A motor pinion of module 2, with 41 teeth 12 mm wide, has to drive a tube whose axis lies 102 mm away; the tube works a robot's wrist. The tube is Ø30, with a key 5 mm wide that stands 1.1 mm proud. Counted along the tube from a circlip, the pinion covers 0 to 12 mm, the key 2 to 16, and at 18 mm a ball bearing begins, whose outer ring turns on its own and starts at Ø38. The part we need sits between circlip and bearing and joins pinion to tube. The pinion gives up to 14.7 N·m at about 2,550 rpm, reversing often, in grease and over three shifts. We build 500 robots a year, with one in each.

The centre distance leaves 61 teeth, so the torque rises to 14.7 × 61 / 41 = 21.9 N·m and the teeth carry 21.9 / 0.061 = 359 N. That is light for 12 mm of module 2; wear over three shifts decides the material. Hence 16MnCr5, turned, hobbed, broached and case-hardened, with the bore ground afterwards because hardening moves it.

A hub carries the bore on to 18 mm, so the wheel fills the space from circlip to bearing and covers the whole key. It is Ø42, which leaves 4.6 mm of steel over the keyway. Its last millimetre drops to Ø36, so that it presses on the bearing's inner ring and clears the outer one.

The part in CadQuery (millimetres):

```python
"""Bend wheel."""

import math
import cadquery as cq

LEAD = 0.5  # lead-in chamfer
REAR_MODULE, GEAR_WIDE = 2, 12
WHEEL_COUNT = 61
BACKLASH, PRESSURE_ANGLE = 0.03, 20  # each gear of a pair is thinned by the backlash
KEY_WIDTH, KEY_HEIGHT, KEY_SUNK = 5, 3, 1.9  # DIN 6885
TIP = REAR_MODULE * (WHEEL_COUNT + 2)
COLLAR, COLLAR_END = 42, 17
HUB, HUB_END = 36, 18
BORE = 30


def polar(radius, angle):
    return radius * math.cos(angle), radius * math.sin(angle)


def half_gap(module, count, radius, backlash):
    """Half the angle between two involute teeth at a radius."""
    pitch, angle = module * count / 2, math.radians(PRESSURE_ANGLE)
    there = math.acos(min(1, pitch * math.cos(angle) / radius))
    return math.pi / 2 / count + backlash / 2 / pitch - (math.tan(angle) - angle) + (math.tan(there) - there)


def flank_radii(module, count, dedendum, addendum):
    pitch = module * count / 2
    root, top = pitch - dedendum * module, pitch + addendum * module + 0.2
    start = max(pitch * math.cos(math.radians(PRESSURE_ANGLE)), root + 0.2 * module)
    return [root, start, start + 0.4 * (top - start), top]


def tooth_gap():
    """The gap between two teeth, about the x axis, from one flank."""
    flank = [
        polar(r, half_gap(REAR_MODULE, WHEEL_COUNT, r, BACKLASH))
        for r in flank_radii(REAR_MODULE, WHEEL_COUNT, 1.25, 1)
    ]
    other = [(x, -y) for x, y in flank]
    beyond = (flank[-1][0] + flank[-1][1] / 2, 0)
    return (
        cq.Workplane("XY")
        .moveTo(*flank[0])
        .lineTo(*flank[1])
        .threePointArc(flank[2], flank[3])
        .lineTo(*beyond)
        .lineTo(*other[3])
        .threePointArc(other[2], other[1])
        .lineTo(*other[0])
        .close()
        .extrude(GEAR_WIDE)
    )


# outline (r, z) of the blank, with a lead-in on every outside corner
blank = (
    cq.Workplane("XZ")
    .polyline([
        (BORE / 2 + LEAD, 0),
        (TIP / 2 - LEAD, 0),
        (TIP / 2, LEAD),
        (TIP / 2, GEAR_WIDE - LEAD),
        (TIP / 2 - LEAD, GEAR_WIDE),
        (COLLAR / 2, GEAR_WIDE),
        (COLLAR / 2, COLLAR_END - LEAD),
        (COLLAR / 2 - LEAD, COLLAR_END),
        (HUB / 2, COLLAR_END),
        (HUB / 2, HUB_END - LEAD),
        (HUB / 2 - LEAD, HUB_END),
        (BORE / 2 + LEAD, HUB_END),
        (BORE / 2, HUB_END - LEAD),
        (BORE / 2, LEAD),
    ])
    .close()
    .revolve(360, (0, 0, 0), (0, 1, 0))
)

gap = tooth_gap().val()
gaps = (
    cq.Workplane("XY")
    .polarArray(0, 180 / WHEEL_COUNT, 360, WHEEL_COUNT)
    .eachpoint(lambda loc: gap.moved(loc))
)

keyway_top = BORE / 2 + KEY_HEIGHT - KEY_SUNK + 0.3
keyway = cq.Workplane("XY").box(keyway_top, KEY_WIDTH, HUB_END, centered=(False, True, False))

result = blank.cut(gaps).cut(keyway)
```
